- A floor robot finds its charging dock by an infrared beacon. This part lets the beacon in from all round and carries the cap with the mirror above it.
- Datum: the top of the round foot on the bumper, on its axis; heights upward, in mm.
- Foot: 19.2 across at the top, with a bore of 15.2 that narrows by 0.6 degrees a side and is 6 deep.
- Cap: 19 across, rim at height 4.8. Its recess is 16.4 across and 1.0 deep.
- Mirror: a 45 degree cone under the cap, 8.4 across at the recess's roof, tip at 1.9. It throws level light down the axis to a receiver below the foot. That path must stay free.
- Load: the cap is the highest point of the nose and may strike furniture at 0.28 m/s with a 2.35 kg robot behind it, 0.09 J.
- Indoors, dust and wiping. 100,000 a year.

Light must pass level through the wall at every angle, while the same wall holds the cap against knocks. A ring of clear polycarbonate does both, since posts would cast shadows. PC is chosen over acrylic for its toughness.

The wall is nearly 3 thick in the lower part of the clear band, at 18.4 across. Its bore widens from 12.2 to 13.2 toward the top, so the 8.4 cone and its beam stay clear.

Below, a spigot 15.1 across and 3.5 long enters the foot, with a bevelled end to start it. The shoulder above it sets the height. At the top a narrower collar stands inside the cap's recess with about 0.07 a side, so the joint is hidden and nothing of the cap's rim hangs into the band. Both joints are glued.

Outside, the ring narrows both ways from the shoulder. The mould opens there and needs no slides, and no parting line crosses the optical band.

CAD program (CadQuery, mm):

```python
"""Receiver lens. Heights here count from the floor: the top of the foot, the brief's datum, is at z = 71.5 (LENS_Z)."""

import cadquery as cq

BUMPER_TOP = 68
RECEIVER_D = 19
LENS_Z = 71.5
CAP_Z = 76.3
CAP_ROOF = 77.3

r = RECEIVER_D / 2 - 0.3
lens = (  # its collar stands inside the cap's rim, so that the clear band is open all round
    cq.Workplane("YZ")
    .polyline([
        (6.1, BUMPER_TOP), (7.2, BUMPER_TOP), (7.5, BUMPER_TOP + 0.4), (7.55, LENS_Z), (r, LENS_Z),
        (r - 0.05, CAP_Z - 1.3), (r - 0.5, CAP_Z - 1.3), (r - 0.52, CAP_Z),
        (r - 1.05, CAP_Z), (r - 1.07, CAP_ROOF - 0.3), (r - 1.3, CAP_ROOF - 0.05),
        (6.6, CAP_ROOF - 0.05), (6.15, LENS_Z),
    ])
    .close()
    .revolve(360, (0, 0, 0), (0, 1, 0))
)

result = lens
```
